Nine cable wheels sit on an axle close to an arm's shoulder joint. Design the cheek that holds one end of it. One version serves both arms of the machine, 80 a year.

From the joint's axis, x points to the trunk, z up, y along the joint. The 8 mm axle is at (x, z) = (0, −14.6) on one arm; the other arm has two, at (−10.5, −12) and (10.5, 12). The stack of wheels ends at y = 31.5. Axle end and clip stand 2.2 mm outside the cheek.

A rope wheel of 66.5 mm radius turns about the joint from y = 37.5 outward. An 8 mm pin crosses at (38, −72). For fixing there is a flat face on the shoulder block at x = 67.5, from y = 26 to 48 and down to z = −115.

At this end of the axle the cables pull with about 1,000 N, toward −x and down.

Width is scarce. The wheels end at 31.5 mm and the rope wheel starts at 37.5, and axle end and clip take 2.2 of that. The plate runs from 31.6 to 35 mm, 3.4 mm thick, which leaves 0.3 mm outside the axle. Since the load lies in its own plane, a thin plate can be stiff if it is deep.

It can't be fixed within the rope wheel's sweep, so a foot 8.5 mm thick turns outward below it, from z = −41 to −107. Its nearest corner is 72 mm from the joint's axis, against the wheel's 66.5. Two M6 screws, 52 mm apart, take the moment.

A hollow of 10 mm radius in the edge lets the cross pin by. All three axle holes are drilled in every cheek, so both arms share it. Plate and foot are milled in one piece from 6061.

The model, in CadQuery:

```python
"""Bank cheek a."""

import math
import cadquery as cq

AXLE_D = 8
BANKS = {"master": [(0, -14.6)], "slave": [(-10.5, -12), (10.5, 12)]}  # their rims lead the cables through the shoulder's axis, so that the arm's swing about it leaves the cables' length alone
EAR_Y = (48, 62)
ANCHOR_PIN = (38, -72)
ROOM_FLOOR = 67.5
CHEEK_Y, CHEEK_FOOT, CHEEK_SCREWS = (31.6, 35), 8.5, [(42, -48), (42, -100)]


def polar(r, angle, about=(0, 0)):
    return about[0] + r * math.cos(math.radians(angle)), about[1] + r * math.sin(math.radians(angle))


def belt(workplane, *circles):
    """A wire drawn counter-clockwise round circles (u, v, radius): a negative radius is a hollow, 0 a corner."""
    runs = []
    for a, b in zip(circles, circles[1:] + circles[:1]):
        out = math.degrees(math.atan2(b[1] - a[1], b[0] - a[0]) - math.acos((a[2] - b[2]) / math.dist(a[:2], b[:2])))
        runs.append((polar(a[2], out, a), polar(b[2], out, b), out))
    wire = workplane.moveTo(*runs[-1][1])
    for c, before, after in zip(circles, runs[-1:] + runs, runs):
        if c[2]:
            turn = (after[2] - before[2]) % 360 - 360 * (c[2] < 0)
            wire = wire.threePointArc(polar(c[2], before[2] + turn / 2, c), after[0])
        wire = wire.lineTo(*after[1])
    return wire.close()


def make_bank_cheek():
    (inner, outer), low, foot = CHEEK_Y, CHEEK_SCREWS[1][1] - 7, ROOM_FLOOR - CHEEK_FOOT
    plate = (
        belt(
            cq.Workplane("XZ", origin=(0, inner, 0)),
            (2, -1, 25),
            (ANCHOR_PIN[0], ANCHOR_PIN[1] + 2, -10),
            (50, low, 0),
            (ROOM_FLOOR, low, 0),
            (ROOM_FLOOR, 10, 0),
        )
        .pushPoints(BANKS["master"] + BANKS["slave"])
        .circle(AXLE_D / 2)
        .extrude(inner - outer)
    )
    flange = (
        cq.Workplane("XY")
        .box(CHEEK_FOOT, EAR_Y[0] - 0.2 - outer, CHEEK_SCREWS[0][1] + 7 - low, centered=False)
        .translate((foot, outer, low))
    )
    screws = (
        cq.Workplane("YZ", origin=(foot, 0, 0))
        .pushPoints(CHEEK_SCREWS)
        .circle(6.6 / 2)
        .extrude(CHEEK_FOOT)
    )
    return plate.union(flange).cut(screws)


result = make_bank_cheek()
```
